A robot's leg stands on a steel frame, comes up through an opening in a thin plastic deck and folds backward at the ankle. This cover stands on the deck and hides the ankle's fixed parts. Sizes are from the ankle's axis: x forward, z up, y sideways from the leg's middle.

- Deck surface: z = 31.
- Two brackets with round tops of radius 86, between y = 65 and 125 on both sides.
- On one side a drive of 124 mm diameter reaches y = 187, cables included.
- Leg: 128 mm wide. Upright, its front is at x = 78; it swings back by 75 degrees.
- In the deepest crouch the thigh's underside passes over at z = 90 where x = -142, and at z = 149 where x = -26.
- Separate plates will close the sides.
- It carries no load but knocks.
- 60 a year.

One strip of 2 mm sheet, bent four times across its width, wraps front, top and rear. At 60 a year, laser cutting and step bending on a press brake need no tool of their own. Aluminium 5052 takes the bends, welds to the side plates and is light on a plastic deck.

The flat top lies at z = 105 outside, which leaves 17 mm over the brackets. Behind x = -26 the sheet slopes down to a low rear wall, because the thigh comes over there; about 28 mm stay between them. The front slopes too. A width of 390 mm takes in the drive and its cables.

The leg needs a slot that is open to the rear. It is 136 mm wide, 4 mm clear on each side, and runs over the top and 30 mm down the front slope, so that the upright leg stands free. 26 mm stay between that leg and the slot's front edge, where a finger can be caught as the leg comes up from a crouch: ISO 13854 asks 25 mm, and a slot that runs only 22 mm down would leave 22 mm. Through the slot a finger also reaches the front edge of the deck's opening, which lies at x = 87, only 9 mm before the upright leg. The deck's designer is asked to cut that edge back to x = 104 over the slot's width, which leaves 26 mm there too; the cover's front wall stands further forward and stays as it is. All bends have an 18 mm inside radius, which gives the cover soft edges.

The model, in CadQuery:

```python
"""Foot cover. x is forward from the chassis's middle, y the height above the floor, and z runs across; the ankle's axis lies at x = -62, y = 353."""

import cadquery as cq

LENGTH = 670
SHEET = 2
DECK_TOP = 384
SLOT_Y = 68
FOOT_Y = 195
FOOT_R = 18
FOOT_SIDE = [(-204, DECK_TOP), (-204, 411), (-88, 457), (26, 457), (67, 398), (67, DECK_TOP)]  # middle of the sheet
ANKLE_Z = 353
SHANK = 335
KNEE_Z = ANKLE_Z + SHANK


def hump(path, offset, radius):
    """Solid under the path moved outwards by offset, with its upper corners rounded."""
    points = [cq.Vector(*p) for p in path]
    ways = [(b - a).normalized() for a, b in zip(points, points[1:])]
    corners = []
    for p, u, v in zip(points, ways[:1] + ways, ways + ways[-1:]):
        reach = offset / (1 + u.dot(v))
        corners.append((p.x - (u.y + v.y) * reach, p.y + (u.x + v.x) * reach))
    return (
        cq.Workplane("XY")
        .polyline(corners)
        .close()
        .extrude(FOOT_Y, both=True)
        .edges("|Z and (not <Y)")
        .fillet(radius)
    )


# folded sheet, open below and at both ends
piece = hump(FOOT_SIDE, SHEET / 2, FOOT_R + SHEET).cut(hump(FOOT_SIDE, -SHEET / 2, FOOT_R))

# slot for the shank
bend_x, bend_y = FOOT_SIDE[3]
piece = piece.cut(
    cq.Workplane("XY")
    .box(bend_x + LENGTH, KNEE_Z - DECK_TOP, 2 * SLOT_Y, centered=(False, False, True))
    .translate((-LENGTH, DECK_TOP, 0))
)

slope = cq.Vector(*FOOT_SIDE[4]) - cq.Vector(*FOOT_SIDE[3])
piece = piece.cut(
    cq.Workplane(cq.Plane(origin=(bend_x, bend_y, 0), xDir=slope, normal=(0, 0, 1)))
    .center(5, 0)
    .rect(50, 40)
    .extrude(SLOT_Y, both=True)
)  # leaves 26 mm before the upright leg, for fingers

result = piece
```
